- The part carries a drone's motor at the end of a folding arm.
- Datum: floor of the inner holder's bore, x outward.
- Inner holder: 30.1 mm bore from x = 0 to 60, with a level M4 cross bolt at x = 54.
- Outer holder: 30.1 mm bore from x = 297 to 343, with a level M4 cross bolt at x = 304.
- The bolts set the position; the ends must not touch the floors.
- A coiled cable inside measures 26.6 mm over its turns.
- Load: up to 108 N upward at x = 405.
- It should spring back after a knock, not stay bent.
- Mass below 80 g. It is a wear part in a hire fleet, so it must be cheap.
- Outdoors, wet. 1,600 a year.

Bore and cable leave little choice of section: 30 mm outside and at least 26.6 mm inside. A 1.5 mm wall gives 27 mm.

The highest moment is at the inner holder's mouth, 345 mm from the motor. There 108 x 345 / 912 mm³ = 41 MPa, under half of what phenolic laminate stands. An aluminium tube of this size is stiffer, but weighs 124 g and stays bent. Carbon is stiffer too and costs far more. Phenolic laminate weighs about 62 g and springs back. The price is flex: the motor rises about 13 mm at full load, which flight tests must accept.

Stock tube is sawn to 342 mm, 0.5 mm clear at each end. Two 4.1 mm cross holes are drilled in a jig, 53.5 and 303.5 mm from the inner end. They run level, so they lie where upward bending stresses the wall least.

The part in CadQuery (millimetres):

```python
"""Arm tube. x = 0 on its inner end, which stands 0.5 mm outward of the brief's datum, the floor of the inner holder's bore."""

import cadquery as cq

ROOT_R, MOTOR_R = 227, 636
TUBE_D = 30
TUBE_WALL = 1.5
TUBE_END_PLAY = 0.5
CROSS_HOLE = 4.1
SOCKET_FLANGE = 4
SOCKET_BOLT_X = 58
MOUNT_SHOULDER = -62
MOUNT_BOLT_X = -101
TUBE_START = SOCKET_FLANGE + TUBE_END_PLAY
TUBE_LONG = MOTOR_R + MOUNT_SHOULDER - TUBE_END_PLAY - ROOT_R - TUBE_START
TUBE_BOLTS = (SOCKET_BOLT_X - TUBE_START, MOTOR_R + MOUNT_BOLT_X - ROOT_R - TUBE_START)

cross_holes = (
    cq.Workplane("XZ")
    .pushPoints([(x, 0) for x in TUBE_BOLTS])
    .circle(CROSS_HOLE / 2)
    .extrude(TUBE_D, both=True)
)

tube = (
    cq.Workplane("YZ")
    .circle(TUBE_D / 2)
    .circle(TUBE_D / 2 - TUBE_WALL)
    .extrude(TUBE_LONG)
    .cut(cross_holes)
)

result = tube
```
